Inside a robot's tilting head, this part ties the screen's back plate to the tilt shaft on the robot's right, and holds the head's covers. Light weight matters, since a small motor lifts the head.

Datum: the tilt axis at the end face of the shaft's hub; x outboard, y rearward, z up, mm.

- Hub face at x 0, 30 across: M3 threads on a 22 circle, one straight below the axis, two above it. The 8 mm shaft ends just short of the face.
- Back plate: rear face at y −101, with M3 studs at x 13, z −5 and 55.
- Top cover: boss ending at y 86, x 13, z 88, for a 2.9 tapping screw from the front.
- Side cover: two seats at x 2, at (y −40, z −48) and (y 86, z −12), for M3 screws from outside.

A side push brings 20 N to the back plate's joint.

The hub's face and the side cover's seats lie 2 mm apart, so a flat cheek of 2 mm sheet lies between them. Aluminium 5052-H32 keeps it light and takes tight bends. It is laser-cut and bent, which needs no tool of its own.

Two flanges turn outboard: one at the front, 78 mm high, with two 3.4 mm holes for the studs, and a small one at the upper rear for the top cover's screw. Because both point the same way, the inner side stays free.

The side cover's screws come from outside, where no hand reaches behind the sheet. Their holes are 4.2 mm, for self-clinching M3 nuts. A 9 mm hole clears the shaft, and three of 3.4 mm take the hub's screws.

Two 36 mm holes save weight. The side push bends the sheet most at the hub's edge, 86 mm from the back plate. Counting only a strip as wide as the hub, that is 20 × 86 / 20 = 86 N/mm², under half of the yield strength.

The part in FreeCAD (millimetres):

```python
"""Right head bracket, drawn as the left one and mirrored at the end.

In the result the brief's datum lies at x -64, y 12, z 850, and outboard is -x.
"""

import math
import FreeCAD as App
import Part
from FreeCAD import Vector

NECK_Y, TILT_Z = 12, 850
PASS_D = 3.4
SHEET = 2
YOKE_HALF = 40.5
HUB_CIRCLE = 22
CHEEK_X = YOKE_HALF + 1.5 + 22
PANEL = (229, 149, 5.5)
GLASS_Y = -97
FACE_PLATE_Y = GLASS_Y + PANEL[2] + 0.5  # clear of the display, which is taped to the bezel
HOOD_SCREW = (77, 938, 98)  # x, z, y
CHEEK_STUDS = ((77, 845), (77, 905))
SHELL_WELLS = ((-28, 802, 98), (98, 838, 76))  # y, z, and the x where the mouth opens


def box(x0, x1, y0, y1, z0, z1):
    return Part.makeBox(x1 - x0, y1 - y0, z1 - z0, Vector(x0, y0, z0))


def bolt_circle(d, count=4, start=45):
    return [(d / 2 * math.cos(math.radians(start + k * 360 / count)), d / 2 * math.sin(math.radians(start + k * 360 / count))) for k in range(count)]


def fold(start, end, out, up, t):
    """A right-angle bend of inner radius t. It leaves the line on the sheet's inner face along `out`, and turns toward `up`."""
    centre = start + up * t
    middle = (out - up).normalize()
    inner, outer = [(centre - up * r, centre + middle * r, centre + out * r) for r in (t, 2 * t)]
    section = Part.Wire([
        Part.Arc(*inner).toShape(),
        Part.makeLine(inner[2], outer[2]),
        Part.Arc(*outer).toShape(),
        Part.makeLine(outer[0], inner[0]),
    ])
    return Part.Face(section).extrude(end - start)


def holes(places, d):
    """Round holes through the cheek, at y and z."""
    return [Part.makeCylinder(d / 2, SHEET + 2, Vector(CHEEK_X - 1, y, z), Vector(1, 0, 0)) for y, z in places]


HUB_SCREWS = [(NECK_Y + y, TILT_Z + z) for z, y in bolt_circle(HUB_CIRCLE, 3, 60)]


def make_left_head_bracket():
    """Joins the face plate to a tilt hub, and takes the screws of hood and head shell."""
    t, x, front, (hood_x, hood_z, rear) = SHEET, CHEEK_X, FACE_PLATE_Y + SHEET, HOOD_SCREW
    (z0, z1), (z2, z3) = (CHEEK_STUDS[0][1] - 9, CHEEK_STUDS[1][1] + 9), (hood_z - 10, hood_z + 8)
    (y_low, z_low, _), (y_back, z_back, _) = SHELL_WELLS

    outline = [(front + 2 * t, z0), (front + 14, z0), (y_low - 8, z_low - 7), (y_low + 10, z_low - 7), (y_back + 7, z_back - 7), (y_back + 7, z_back + 9), (rear - 14, z2 - 12),
               (rear - 14, z2), (rear - 2 * t, z2), (rear - 2 * t, z3), (rear - 30, z3), (front + 14, z1), (front + 2 * t, z1)]
    profile = Part.makePolygon([Vector(x, y, z) for y, z in outline + outline[:1]])
    cheek = Part.Face(profile).extrude(Vector(t, 0, 0))
    cheek = cheek.cut(
        holes([(NECK_Y, TILT_Z)], 9)
        + holes(HUB_SCREWS, PASS_D)
        + holes([w[:2] for w in SHELL_WELLS], 4.2)
        + holes([(-40, 880), (30, 900)], 36)
    )

    bracket = cheek.multiFuse([
        fold(Vector(x + t, front + 2 * t, z0), Vector(x + t, front + 2 * t, z1), Vector(0, -1, 0), Vector(1, 0, 0), t),
        box(x + 2 * t, x + 21, front, front + t, z0, z1),
        fold(Vector(x + t, rear - 2 * t, z2), Vector(x + t, rear - 2 * t, z3), Vector(0, 1, 0), Vector(1, 0, 0), t),
        box(x + 2 * t, hood_x + 6, rear - t, rear, z2, z3),
    ]).removeSplitter()

    screws = [Part.makeCylinder(PASS_D / 2, t, Vector(u, front, z), Vector(0, 1, 0)) for u, z in CHEEK_STUDS]
    screws.append(Part.makeCylinder(PASS_D / 2, t, Vector(hood_x, rear, hood_z), Vector(0, -1, 0)))
    return bracket.cut(screws)


piece = make_left_head_bracket()

result = piece.mirror(Vector(0, 0, 0), Vector(1, 0, 0))
Part.show(result)
```
